A jointed hose chain runs along a robot arm, and this bracket holds it off the arm's tube.
- One design serves two tubes, 86 and 75 mm in diameter. They must not be drilled.
- A webbing strap, 20 mm wide and 1.5 mm thick, goes round tube and bracket.
- The chain lies parallel to the tube, its centre 42 mm from the tube's surface. It is 34.5 mm across, with waists of 30.9 mm between links, and must not creep lengthwise.
- A separate cap closes round the chain, meeting the bracket in the plane through the chain's centre. M3 screws join them 24.6 mm to each side of that centre, 4 mm from the end face. Nuts go behind.
- The hoses may pull with 20 N along the tube.
- Indoors, beside people.
- 8,000 a year.

A 20 N pull 42 mm above the tube tries to tip the bracket with 0.84 N m. Its saddle is therefore 25 mm long. The strap's middle lies 10.5 mm from the nearer end, so about 80 N of strap pull holds it.

The saddle is curved to the 86 mm tube. On the 75 mm tube it rests on its middle, with 0.6 mm free at the edges, and the strap draws it down. That saves a second mould.

The strap runs through a 3 mm gap between saddle and bridge. A 4 mm end plate stops the strap on one side; on the other only its tension holds it. Two stepped ribs carry the load on to the half eye. In the eye a small rib stands in a waist of the chain and stops it from creeping.

Glass-filled polyamide is stiff enough at walls of 3 to 4 mm. Everything is drawn along the tube with 0.6° of taper, so the mould needs no slides. Only the two screw holes lie across that direction, and they are drilled afterwards.

Sharp edges on the ears and the bridge could cut someone whom the moving arm brushes. Their outer edges therefore have a radius of 1 mm, all but those where the ears meet the cap. At the end face the mould parts 1 mm higher along these edges, so it still needs no slides. The cap's designer is asked for the same radius on the cap's ears, as their square corners would stand out past the rounded ones.

CAD program (FreeCAD, mm):

```python
"""Mid holder."""

import FreeCAD as App
import Part
from FreeCAD import Vector
from math import radians, tan

CLEAR = {3: 3.4}
UPPER_TUBE = (86, 3)


class EYE:  # the rib in each holder's eye grips a link by its waist
    d = 35
    root = 31.2
    rib = 1.6


class HOLDER:
    stand = 42
    wall = 3
    plate = 4
    ring_l = 12
    length = 25
    half = 17
    stem = 13
    taper = 0.6
    round = 1.2  # for the inner roots
    edge = 1  # for the outer edges of ears and bridge


class EAR:  # two screws and nuts shut each cap round the chain
    y = 24.6
    reach = 28
    h = 8
    t = 4


STRAP_T = 1.5


def lean(depth, angle):
    return depth * tan(radians(angle))


def turned(corners):
    """A round piece from its half section (r, z), with the seam at -x."""
    points = [Vector(-r, 0, z) for r, z in corners]
    half = Part.Face(Part.makePolygon(points + points[:1]))
    return half.revolve(Vector(0, 0, 0), Vector(0, 0, 1), 360)


SADDLE_R = UPPER_TUBE[0] / 2
EYE_X, EYE_R = SADDLE_R + HOLDER.stand, EYE.d / 2
BRIDGE_X = SADDLE_R + HOLDER.wall + STRAP_T + 1.5  # the strap passes between saddle and bridge


def tapered_box(x0, x1, y0, y1, high):
    """A block on the parting face that narrows upwards on all four sides."""
    slim = lean(high, HOLDER.taper)
    block = Part.makeWedge(x0, 0, -y1, -y1 + slim, x0 + slim,
                           x1, high, -y0, -y0 - slim, x1 - slim)
    block.rotate(Vector(0, 0, 0), Vector(1, 0, 0), 90)  # the wedge narrows along y
    return block


def ear(side):
    """An ear of a half eye, rounded but for the edges that meet the other half."""
    y0, y1 = sorted((side * (EYE_R + 1), side * EAR.reach))
    piece = tapered_box(0, EAR.t, y0, y1, EAR.h)
    edges = [e for e in piece.Edges
             if e.CenterOfMass.x > 1 and abs(e.CenterOfMass.y) > EYE_R + 2]
    return piece.makeFillet(HOLDER.edge, edges)


def half_eye():
    """The half toward +x of a clamp round the chain."""
    length, z, outer = HOLDER.ring_l, HOLDER.ring_l / 2, EYE_R + HOLDER.wall + 1
    ring = turned([(EYE_R + lean(z, HOLDER.taper), 0), (outer + 0.2, 0), (outer, length),
                   (EYE_R + 0.1, length), (EYE_R, z + EYE.rib / 2),
                   (EYE.root / 2, z + 0.5), (EYE.root / 2, z - 0.5), (EYE_R, z - EYE.rib / 2)])
    half = ring.common(tapered_box(0, EAR.reach, -1.5 * EAR.reach, 1.5 * EAR.reach, length))
    return half.multiFuse([ear(side) for side in (-1, 1)]).removeSplitter()


def holder_wall(x0, x1, half, high, y=0):
    """A wall that stands on a holder's parting face."""
    return tapered_box(x0, x1, y - half, y + half, high)


def holder_moulding():
    """A saddle round the tube's axis, a bridge over the strap, two stepped ribs, and half an eye that stands square to the tube."""
    w, taper, reach = HOLDER.wall, HOLDER.taper, EYE_X - 9
    slim, ribs = lean(HOLDER.length, taper), [side * (HOLDER.stem - w / 2) for side in (-1, 1)]

    plate = holder_wall(SADDLE_R + 0.5, reach, HOLDER.stem, HOLDER.plate)
    walls = [holder_wall(BRIDGE_X, BRIDGE_X + w, HOLDER.half, HOLDER.length)]
    for y in ribs:
        walls.append(holder_wall(BRIDGE_X + 1, reach, w / 2, HOLDER.ring_l - 1, y))
        walls.append(holder_wall(BRIDGE_X + 1, BRIDGE_X + 11, w / 2, HOLDER.length - 3, y))
    piece = plate.multiFuse(walls).removeSplitter()

    roots = []
    for e in piece.Edges:
        c = e.CenterOfMass
        if e.Length <= 2 * w or c.x <= BRIDGE_X + 1:
            continue
        # where the ribs meet the bridge
        upright = (e.BoundBox.ZLength > 2 * w and c.x < BRIDGE_X + w
                   and abs(c.y) < HOLDER.stem + 1)
        # round the plate's top, between the ribs
        level = (abs(c.z - HOLDER.plate) < 0.01 and c.x < reach - 1
                 and abs(c.y) < HOLDER.stem - w + 1)
        if upright or level:
            roots.append(e)
    piece = piece.makeFillet(HOLDER.round, roots)

    brims = [e for e in piece.Edges
             if abs(e.CenterOfMass.y) > HOLDER.stem + 1.5 or e.CenterOfMass.z > HOLDER.length - 1]
    piece = piece.makeFillet(HOLDER.edge, brims)  # the bridge's outer edges, which a hand can brush

    piece = piece.cut(Part.makeCylinder(EYE_R + 1, HOLDER.length, Vector(EYE_X, 0, 0)))
    eye = half_eye()
    eye.rotate(Vector(0, 0, 0), Vector(0, 0, 1), 180)
    eye.translate(Vector(EYE_X, 0, 0))

    saddle = turned([(SADDLE_R, 0), (SADDLE_R + w, 0),
                     (SADDLE_R + w - slim, HOLDER.length), (SADDLE_R + slim, HOLDER.length)])
    # of that ring only the saddle stays
    saddle = saddle.common(tapered_box(0, EYE_X, -HOLDER.half, HOLDER.half, HOLDER.length))
    return piece.multiFuse([eye, saddle]).removeSplitter()


depth = EAR.t + 1
ear_screws = [Part.makeCylinder(CLEAR[3] / 2, depth,
                                Vector(EYE_X - depth, side * EAR.y, EAR.h / 2), Vector(1, 0, 0))
              for side in (-1, 1)]

result = holder_moulding().cut(ear_screws)
Part.show(result)
```
